Design the cover of a robot vacuum's dust bin. It must seal the bin's rim, hold the filter down, and come off by hand without tools.

The origin lies in the rim's plane, on the centre line, 34 mm behind the front edge. The rim runs to x ±52 and back to y 50 with 10 mm corners, then narrows to a tail of 18 mm radius about y 86. The filter's frame covers x ±50, y -32 to 48, with its top at z -3.4 once the sponge seal under it is squeezed from 1.5 to 1 mm. Its grip, 16 mm wide on the centre line, runs back to y 62 and has a fin up to z 0. On each side wall three ribs, 3 mm apart about y 13, stand out to x 52.95 and end at z -10.45. Beside them there is finger room out to x 74, from y -2 to 28 and down to z -14.2. A deck surrounds the bin at z -3.5. The robot's lid comes down to z 2.7 and passes on up to 8 N from the port gaskets. The buyer wants to see the filter without opening the bin. Volume is 100,000 a year.

Clear ABS lets the filter show and is springy enough for moulded latches. The plate is 1.6 mm thick, 1 mm above the rim to leave room for a squeezed seal; its top at z 2.6 just clears the lid. A skirt ends 0.3 mm above the deck.

Ribs under the plate, at x ±12 and ±46, reach down to z -3.4. They stiffen it and press on the filter's frame.

Each latch is a loop: two legs 4 mm wide and 1.4 thick, joined by a bar that snaps under the three ribs. The overlap is 0.6 mm. Over 11.5 mm of leg the strain is 1.5 x 1.4 x 0.6 / 11.5² = 1%, which ABS bears repeatedly. A solid tongue of the same thickness would be stiffer, and would have no window for the ribs.

A lip at the foot of each loop gives the thumb a hold, and a slope on the bar lets the cover snap on with a push.

The model, in OpenSCAD:

```openscad
// Bin cover. Here z counts from the floor, so the rim's plane lies at z 70; x and y are as in the brief.

$fn = 96;
eps = 0.01;

RIB = 1.2;
DRAFT = 1.0;
DEEP_DRAFT = 0.6;
LEAD_IN = 0.4;
PLAY = 0.2;
DECK = 66.5;
BIN_WALL = 1.6;
SHELF_Z = 56.0;
BIN_TOP = 70.0;
BIN_X = 48.0;
BIN_Y = [-30.0, 46.0];
BIN_CORNER = 6.0;
BIN_LEDGE = 4.0;
BIN_TAIL_R = 18.0;
FILTER_H = 8.0;
// two loops of the cover snap over ribs of the bin
LATCH_Y = 13.0;
LATCH_Z = 59.5;
LATCH_W = 17.0;
LATCH_WINDOW = 9.0;
LATCH_T = 1.4;
LATCH_BAR = 2.4;
LATCH_LIP = 4.5;
LATCH_LIP_R = 0.5;
COVER_RIBS = [[12, -30, 90], [46, -24, 42]];
SEAL_GAP = 1.0;
FAN_Y = 86.0;

FILTER_Z = SHELF_Z + BIN_WALL + SEAL_GAP;

under = BIN_TOP + SEAL_GAP;
foot = DECK + 0.3;
inner = 2 * LEAD_IN;

function arc(c, r, from, to, steps = 12) =
    [for (i = [0:steps]) let (a = from + (to - from) * i / steps) c + r * [cos(a), sin(a)]];

// A rib or pad of w by d at its tip z1, wider at its root z0.
module block(at, w, d, z0, z1, draft = DEEP_DRAFT) {
    h = abs(z1 - z0);
    root = [w, d] + 2 * h * tan(draft) * [1, 1];
    translate([at[0], at[1], z0])
        mirror([0, 0, z1 < z0 ? 1 : 0])
            linear_extrude(height = h, scale = [w / root[0], d / root[1]])
                square(root, center = true);
}

// Solids of the robot's left, and their mirror images.
module twins() {
    children();
    mirror([1, 0, 0]) children();
}

// The bin's upper part, whose tail lies over the blower's eye; it narrows by the draft from z0 to z1.
module bin_tray(grow, z0, z1) {
    h = z1 - z0;
    shrink = h * tan(DRAFT);
    corner_r = BIN_CORNER + BIN_LEDGE + grow;
    tail_r = BIN_TAIL_R + grow;
    hull() {
        for (x = [-1, 1] * (BIN_X - BIN_CORNER), y = [BIN_Y[0] + BIN_CORNER, BIN_Y[1] - BIN_CORNER])
            translate([x, y, z0]) cylinder(h = h, r1 = corner_r, r2 = corner_r - shrink);
        translate([0, FAN_Y, z0]) cylinder(h = h, r1 = tail_r, r2 = tail_r - shrink);
    }
}

// The left loop: two sprung legs, a bar with a lead-in, and a lip for the thumb.
module latch() {
    x = BIN_X + BIN_LEDGE + PLAY;
    foot = LATCH_Z - LATCH_BAR;
    top = under + BIN_WALL;
    lean = (under - foot) * tan(DEEP_DRAFT);
    lip_x = x + LATCH_LIP - LATCH_LIP_R;
    side = concat(
        [[x - 1, under], [x, under], [x + lean, LATCH_Z - LEAD_IN], [x + lean + 1, foot]],
        arc([lip_x, foot + LATCH_LIP_R], LATCH_LIP_R, -90, 0),
        arc([lip_x, foot + BIN_WALL - LATCH_LIP_R], LATCH_LIP_R, 0, 90),
        [[x + lean + LATCH_T, foot + BIN_WALL], [x + LATCH_T, top], [x - 1, top]]
    );
    intersection() {
        difference() {
            block([x, LATCH_Y], LATCH_W, LATCH_W, foot - 1, top + 1);
            block([x, LATCH_Y], 2 * LATCH_W, LATCH_WINDOW, top + 2, LATCH_Z);
        }
        rotate([90, 0, 0])
            linear_extrude(height = 2 * BIN_X, center = true)
                polygon(side);
    }
}

// The gap in the cover's skirt in which the left loop hangs.
module latch_room() {
    block([BIN_X + BIN_LEDGE + 0.1 + LATCH_LIP, LATCH_Y],
          2 * LATCH_LIP, LATCH_W + 2 * RIB + PLAY, BIN_TOP + 4, LATCH_Z - 1.3);
}

union() {
    difference() {
        bin_tray(inner + BIN_WALL, foot, under + BIN_WALL);
        bin_tray(inner + eps * tan(DRAFT), foot - eps, under);
        twins() latch_room();
    }
    twins() latch();
    // Ribs that stiffen it, and press the filter frame onto its seal
    twins()
        for (rib = COVER_RIBS)
            block([rib[0], (rib[1] + rib[2]) / 2], RIB + 0.2, rib[2] - rib[1], under + 1, FILTER_Z + FILTER_H);
}
```
